Suspension rockers on a small field robot pivot outside its two frame rails. One part is to carry a left and a right rocker and hold the rails apart.

All positions are from the middle between the rails.
- The rails are 8 mm thick, with inner faces at ±60.5 mm and bores of 12 mm in line.
- Each rocker turns on a bought shoulder screw: shoulder 8 mm in diameter and 10 mm long, M6 thread 11 mm long. The shoulder needs a square seat.
- The rockers are 8 mm thick. Their inner faces lie at ±81 mm, with a bush flange 1 mm thick on the inside. They must swing freely.
- Loads on each rocker at full spring travel: 104 N upward at ±102 mm and 156 N lengthwise at ±76 mm. Allow twice that in a hard landing.
- A set screw in each rail can lock it.
- Wet soil is thrown at the ends.

Two a year.

Two jobs meet here: a spacer between the rails and a seat for each pivot screw. A single stepped bar does both. The middle is 16 mm in diameter and 121 mm long, so its shoulders set the rails' distance. The ends are turned to 11.97 mm and slide into the 12 mm bores.

Each end stops at 79.9 mm, 0.1 mm short of the bush flange. The 10 mm shoulder seats there and holds the screw's head at 89.9 mm, 0.9 mm clear of the rocker's outer face at 89 mm, so tightening the screw clamps the shoulder and not the rocker. The M6 threads are 13 mm deep for 11 mm of screw.

In a hard landing the loads bend each end at the rail's outer face by 208 x 33.5 = 6,970 N mm one way and 312 x 7.5 = 2,340 N mm the other, together 7,350 N mm. There the section is a 12 mm bar with a 6 mm hole, with a modulus of about 158 mm³, so the stress is 47 MPa. 6061-T6 carries that easily and doesn't rust. Bright bar needs turning only at its ends, in a collet.

The part in FreeCAD (millimetres):

```python
"""Rocker shaft."""

import math

import FreeCAD as App
import Part
from FreeCAD import Vector

PLATE = 8
LEAD_IN = 0.5  # chamfers of turned edges
SLIP = 0.03  # comes off a shaft that slides into its seat
PITCH = {2.5: 0.45, 3: 0.5, 4: 0.7, 5: 0.8, 6: 1, 10: 1.5, 12: 1, 16: 1.5}
BUSH_FLANGE = 1
BALL_WIDE = 10
DAMPER_X = 102
RAIL_IN = 60.5
ROCKER_SHAFT_D = 12
DAMPER_SPACER = 8  # sets the rocker in from the damper, out of the steered tyre's way
ROCKER_IN = DAMPER_X - BALL_WIDE / 2 - DAMPER_SPACER - PLATE
Z = Vector(0, 0, 1)
BOTH = (1, -1)


def core_of(d):
    return round(d - PITCH[d], 2)


def tapped_blind(shape, d, at, along, thread):
    depth = thread + math.ceil(3 * PITCH[d])
    r = core_of(d) / 2
    shape = shape.cut(Part.makeCylinder(d / 2, thread, at, along))
    shape = shape.cut(Part.makeCylinder(r, depth, at, along))
    return shape.cut(Part.makeCone(r, 0, r / math.tan(math.radians(59)), at + along * depth, along))


def stepped(start, steps, lead=LEAD_IN):
    """The (radius, z) line of turned steps (diameter, end z), with a lead-in on each edge that stands out."""
    line = []
    for k, (d, end) in enumerate(steps):
        for z, other, sense in ((start, k - 1, 1), (end, k + 1, -1)):
            proud = not 0 <= other < len(steps) or d - steps[other][0] > 2 * lead
            line += [(d / 2 - lead, z), (d / 2, z + sense * lead)][::sense] if proud else [(d / 2, z)]
        start = end
    return line


def turn(outside):
    points = [(0, outside[0][1]), *outside, (0, outside[-1][1])]
    points = [Vector(r, 0, z) for r, z in points]
    section = Part.Face(Part.makePolygon(points + points[:1]))
    return section.revolve(Vector(0, 0, 0), Z, 360)


ROCKER_SHAFT_HALF = ROCKER_IN - BUSH_FLANGE - 0.1
ROCKER_SHAFT_OUTSIDE = stepped(-ROCKER_SHAFT_HALF, [(ROCKER_SHAFT_D - SLIP, -RAIL_IN), (16, RAIL_IN), (ROCKER_SHAFT_D - SLIP, ROCKER_SHAFT_HALF)])


def make_rocker_shaft():
    shaft = turn(ROCKER_SHAFT_OUTSIDE)
    for s in BOTH:
        shaft = tapped_blind(shaft, 6, Vector(0, 0, s * ROCKER_SHAFT_HALF), Vector(0, 0, -s), 13)
    return shaft


result = make_rocker_shaft()
Part.show(result)
```
